- What it is: the outer end cover of a turning, oil-filled gear hub on a tracked robot. It reaches as far out as anything on that side and scrapes along tank walls.
- Ring gear behind it: 120 mm outside, flat face, with a centring recess 95 mm across and 2.5 mm deep. The planet gears end 2.5 mm behind the face.
- Eight M6 screws on a 106 mm circle, first at 22.5°, go through cover and ring gear into the hub and clamp all three. The gear passes 500 N·m.
- Oil room: 45 mm radius. It must be filled without trapped air, and drained, with the hub in place, through one G1/8 plug (collar 14 × 3 mm, thread 8 mm).
- Oil 0.2 bar above the water. Joint sealed with liquid flange sealant.
- 80 covers a year.

Since it rubs on walls, nothing may stand out. The cover is a plain C45 disc, 120 × 10 mm, with heads and plug sunk. The M6 counterbores are 6.5 mm deep, which leaves 3.5 mm under each head. To pass 500 N·m by friction on the 53 mm radius, the joint must hold 9.4 kN against sliding, or 1.2 kN a screw. At a friction of 0.12 that takes 79 kN of clamping force, or 9.8 kN a screw. The screws are therefore class 12.9, which clamp with about 16 kN when fully tightened; a stainless A4-70 screw would yield at 9 kN.

A 94.9 mm spigot, 2 mm long, centres it in the recess and stops 0.5 mm short of the gears.

The plug sits 40 mm off the axis, so its hole nearly touches the rim of the oil room. Turn the hub until it is at the top and it fills and vents; turn it to the bottom and it drains. It lies between two screws, in a 20 mm spot face 3.5 mm deep. Turned from bar, then drilled.

The model, in CadQuery:

```python
"""Hub cover."""

import cadquery as cq

G18 = 9.728
CLEAR = {3: 3.4, 4: 4.5, 5: 5.5, 6: 6.6, 8: 9, 10: 11, 12: 13.5}
HUB_D = 120
RING_PCD = 106
HUB_COVER_T = 10
RING_RECESS = (95, 2.5)
HUB_PLUG_R, HUB_PLUG_SPOT, HUB_PLUG_SINK = 40, 20, 3.5
SINK_M6 = 6.5

spigot_r = (RING_RECESS[0] - 0.1) / 2

cover = (
    cq.Workplane("XZ")
    .polyline([
        (0, -2),
        (spigot_r - 0.5, -2),
        (spigot_r, -1.5),
        (spigot_r, 0),
        (HUB_D / 2, 0),
        (HUB_D / 2, HUB_COVER_T - 1),
        (HUB_D / 2 - 1, HUB_COVER_T),
        (0, HUB_COVER_T),
    ])
    .close()
    .revolve(360, (0, 0, 0), (0, 1, 0))
)

cover = (
    cover.faces(">Z").workplane(origin=(0, 0, HUB_COVER_T))
    .polarArray(RING_PCD / 2, 22.5, 360, 8)
    .cboreHole(CLEAR[6], 11, SINK_M6)
)

# the oil plug: turned to the top it fills and vents the hub, to the bottom it drains it
cover = (
    cover.faces(">Z").workplane(origin=(0, 0, HUB_COVER_T))
    .pushPoints([(HUB_PLUG_R, 0)])
    .cboreHole(G18, HUB_PLUG_SPOT, HUB_PLUG_SINK)
)

result = cover
```
